Inside the chest of a standing exhibit figure, one piece holds the electronics and both halves of the torso shell.

Sizes are in mm from the centreline and from the lower row of shell posts.
- Carried by the front face of an upright mild steel tube, 40 wide.
- Front shell: four 14 mm posts bear on the front at ±80, heights 0 and 195, with M4 screws.
- Back shell: the same posts bear on the back at ±102, same heights.
- Circuit board in front: M3 standoffs at ±54, heights 89 and 167.
- Two converters in front: M4 screws at ±36, heights 0 and 56.
- Cable clip: M4 screw at 6.5, height 0.
- Room: 150 each side.
- Load: a visitor's 200 N push on the chest may land on one front post.
- Indoors; 24 a year.

Everything here sits on two faces of one plane, so a flat plate does it: 4 mm steel, laser-cut and welded to the tube. Steel welds to the tube directly, and 4 mm gives an M4 screw nearly six turns, so no nuts are needed behind.

The shell posts stand wider than the electronics. The plate is therefore a web 128 mm wide with four arms reaching 113 mm from the centreline. Each arm is 26 mm high, which leaves 6 mm above and below a 14 mm post, and 4 mm beyond the outer one.

Two 26 × 56 mm windows behind the board take out about 90 g. They also set the weakest section. If one upper post takes the whole push, the 52 mm strip above the window bends with 200 N × 52 mm, or 75 MPa against 235.

The threads are tapped in a jig and masked when the welded frame is painted.

The model, in FreeCAD:

```python
"""Tray. Carries the electronics in front of the spine, which is the 40 mm tube, and both torso shells on its arms.

x = 0 is the centreline, with +x to the figure's left; the front faces -y. z = 0 is the floor, so the lower row of shell posts is at z = 1060.
"""

import FreeCAD as App
import Part
from FreeCAD import Vector

SPINE = 40
SPINE_Y = 56
TRAY_T = 4
TRAY_ARMS = (1060, 1255)
POST_X = 80
BOSS_X = 102
TRAY_Y = SPINE_Y - SPINE / 2 - TRAY_T
BOARD_HOLES = (108, 78)
BOARD_Z = 1188
CONVERTER_X = 36
CONVERTER_Z = 1088
CONVERTER_EARS = 56
CLIP_REACH = 8
LOOM_D = 7
LOOM_CLIP = (-5, 1060)
Y = Vector(0, 1, 0)
BOTH = (-1, 1)


def grid(wide, high, x=0, y=0):
    return [(x + i * wide / 2, y + j * high / 2) for i in BOTH for j in BOTH]


def rounded(plate, radius):
    return plate.makeFillet(radius, [e for e in plate.Edges if e.BoundBox.YLength > TRAY_T / 2])


CONVERTER_SCREWS = [(s * CONVERTER_X, CONVERTER_Z + t * CONVERTER_EARS / 2) for s in BOTH for t in BOTH]
POSTS, BOSSES = ([(s * x, z) for s in BOTH for z in TRAY_ARMS] for x in (POST_X, BOSS_X))
HOLES = [(x, z, 3) for x, z in grid(*BOARD_HOLES, 0, BOARD_Z)] + [
    (x, z, 4) for x, z in CONVERTER_SCREWS + POSTS + BOSSES + [(LOOM_CLIP[0] + LOOM_D / 2 + CLIP_REACH, LOOM_CLIP[1])]
]

low, high = TRAY_ARMS
half = [(BOSS_X + 11, low - 13), (BOSS_X + 11, low + 13), (64, low + 13), (64, high - 13), (BOSS_X + 11, high - 13), (BOSS_X + 11, high + 13)]
points = [Vector(x, TRAY_Y, z) for x, z in half + [(-x, z) for x, z in half[::-1]]]
tray = rounded(Part.Face(Part.makePolygon(points + points[:1])).extrude(Y * TRAY_T), 6)

windows = [rounded(Part.makeBox(26, TRAY_T, 56, Vector(s * 41 - 13, TRAY_Y, BOARD_Z - 28)), 8) for s in BOTH]
holes = [Part.makeCylinder(d / 2, TRAY_T, Vector(x, TRAY_Y, z), Y) for x, z, d in HOLES]

result = tray.cut(windows + holes)
Part.show(result)
```
